A grill's lid swings on two arms. This part stops the right arm at 93° and carries the hinge's load from a thin tower wall down to the base.

Datum: hinge axis on the wall's inner face; y back, z up, x outward; mm.

- The M6 hinge screw passes at (0, 0), an M4 screw at (y 10.4, z -18.8).
- 4 mm rivets through wall and base at (y, z): (-113, -104), (-113, -72), (-56, -104), (-56, -72), (-40, -51).
- The raised arm leans back 3°. It lies at x = 6.5 to 9.5, and its rear edge is 10.5 behind the axis, straight from 7 above it.
- A friction washer at x = 5 to 6.5 has a flat, 18 high, in that same plane; it must not turn.
- The wall's window, along the arm's lean, is open from 6.5 to 14 behind the axis, and from 9.5 below to 12.5 above.
- Load: 4.5 Nm about the hinge.
- 1,000 a year.

The stop and the hinge support belong in one piece, because the angle at which the lid stops depends on the distance between them. I cut it from 3 mm stainless 304 and bend out an ear that passes through the wall's window.

The ear's face lies 10.5 mm behind the axis and leans back 3°, so the arm lands flat on it. It runs from 9 mm below the axis to 12 mm above and stands out 11 mm, past the arm's outer face. The same face keeps the friction washer from turning.

At its upper end the ear takes 4.5 Nm / 12 mm = 375 N. At 9.5 mm from the middle of the plate's thickness that is 375 × 9.5 / 31.5 mm³ = 113 MPa, averaged over the 21 mm ear. The peak at the loaded end is higher and needs a test.

The plate runs down to all five rivets, in 4.3 mm holes. The 6.4 mm hinge hole is drilled after bending, in a jig that locates on the ear.

CAD program (FreeCAD, mm):

```python
"""Right stop bracket. Lies inside a tower and carries the hinge down to the side rivets; its ear stands out and stops the raised arm.

Drawn in its place in the grill: x from the middle, y back from the front wall, z up from the base's underside.
The brief's datum, the hinge axis on the wall's inner face, lies here at (125, 317, 113).
"""

import math

import FreeCAD as App
import Part
from FreeCAD import Vector

T = 1.5  # thickness and inside radius of housing, towers, rear panel and covers
BAR_T, BAR_R = 3, 4  # thickness of arms and brackets; their inside radius
HALF = 128
WALL_H = 70
SIDE_END = 270
RIVETS = [(y, z) for y in (204, 261) for z in (9, 41)] + [(277, 62)]
TOWER_OUT = HALF - T
TOE_Y, TOE_H = 194, 50  # the outer wall runs forward inside the housing
HINGE_Y, HINGE_Z = 317, 113
OPEN = 93  # ten degrees past the lid's balance
EAR_AHEAD, EAR_LOW, EAR_HIGH, EAR_OUT = 10.5, -9, 12, 11  # the open stop, from the hinge; its face lies along the raised arm
BRACKET_HOLE = 4.3
BRACKET_PIVOT = 6.4
NUT_PLATE_SPAN = 21.5
BUTTON_ANGLE = -58
AT_HINGE = App.Placement(Vector(HINGE_Y, HINGE_Z, 0), App.Rotation(Vector(0, 0, 1), 90 - OPEN))  # in a side view
BUTTON = Vector(
    NUT_PLATE_SPAN * math.cos(math.radians(BUTTON_ANGLE)),
    NUT_PLATE_SPAN * math.sin(math.radians(BUTTON_ANGLE)),
    0,
)
BUTTON_AT = AT_HINGE.multVec(BUTTON)


def rounded(*corners):
    """An outline from corners (x, y) or (x, y, radius)."""
    points = [Vector(c[0], c[1], 0) for c in corners]
    bends = []
    for i, c in enumerate(corners):
        point = points[i]
        if len(c) == 2:
            bends.append([point])
            continue
        r = c[2]
        back = (points[i - 1] - point).normalize()
        ahead = (points[(i + 1) % len(points)] - point).normalize()
        half = back.getAngle(ahead) / 2
        reach = r / math.tan(half)
        middle = point + (back + ahead).normalize() * (r / math.sin(half) - r)
        bends.append([point + back * reach, middle, point + ahead * reach])
    edges = []
    for bend, following in zip(bends, bends[1:] + bends[:1]):
        if len(bend) == 3:
            edges.append(Part.Arc(*bend).toShape())
        edges.append(Part.LineSegment(bend[-1], following[0]).toShape())
    return Part.Face(Part.Wire(edges))


inside, root, notch, lobe = TOWER_OUT - T, EAR_AHEAD - BAR_R, 2.5, 5
head = [(-16, EAR_HIGH, 5), (root, EAR_HIGH), (root, EAR_LOW), (root - notch, EAR_LOW, 1.2), (root - notch, EAR_LOW - notch, 1.2),
        (BUTTON.x + lobe, EAR_LOW - notch, 3), (BUTTON.x + lobe, BUTTON.y - lobe, 5)]
foot = [(SIDE_END + 2, 2 * T, 3), (TOE_Y, 2 * T, 3), (TOE_Y, TOE_H, 3), (SIDE_END - 2, TOE_H, 3), (SIDE_END + 2, WALL_H)]

ear = rounded(
    (-BAR_T, 0),
    (-BAR_T, EAR_AHEAD + BAR_T, BAR_R + BAR_T),
    (EAR_OUT, EAR_AHEAD + BAR_T),
    (EAR_OUT, EAR_AHEAD),
    (0, EAR_AHEAD, BAR_R),
    (0, 0),
).extrude(Vector(0, 0, EAR_HIGH - EAR_LOW))
tip_edges = [
    e for e in ear.Edges
    if e.BoundBox.XMin > EAR_OUT - 0.01 and e.BoundBox.ZLength < 0.01
]
ear = ear.makeFillet(3, tip_edges)
ear.Placement = App.Placement(
    Vector(inside, HINGE_Y, HINGE_Z), App.Rotation(Vector(1, 0, 0), 90 - OPEN)
) * App.Placement(Vector(0, 0, EAR_LOW), App.Rotation())

head_corners = []
for u, v, *r in head:
    p = AT_HINGE.multVec(Vector(u, v, 0))
    head_corners.append((p.x, p.y, *r))
plate = rounded(*head_corners, *foot).extrude(Vector(0, 0, -BAR_T))
# side view: x runs back, y runs up
plate.Placement = App.Placement(Vector(inside, 0, 0), App.Rotation(Vector(1, 1, 1), 120))


def hole(y, z, diameter):
    return Part.makeCylinder(diameter / 2, BAR_T, Vector(inside - BAR_T, y, z), Vector(1, 0, 0))


pivot = hole(HINGE_Y, HINGE_Z, BRACKET_PIVOT)
holes = [hole(y, z, BRACKET_HOLE) for y, z in [*RIVETS, (BUTTON_AT.x, BUTTON_AT.y)]]

result = ear.fuse(plate).removeSplitter().cut([pivot, *holes])
Part.show(result)
```
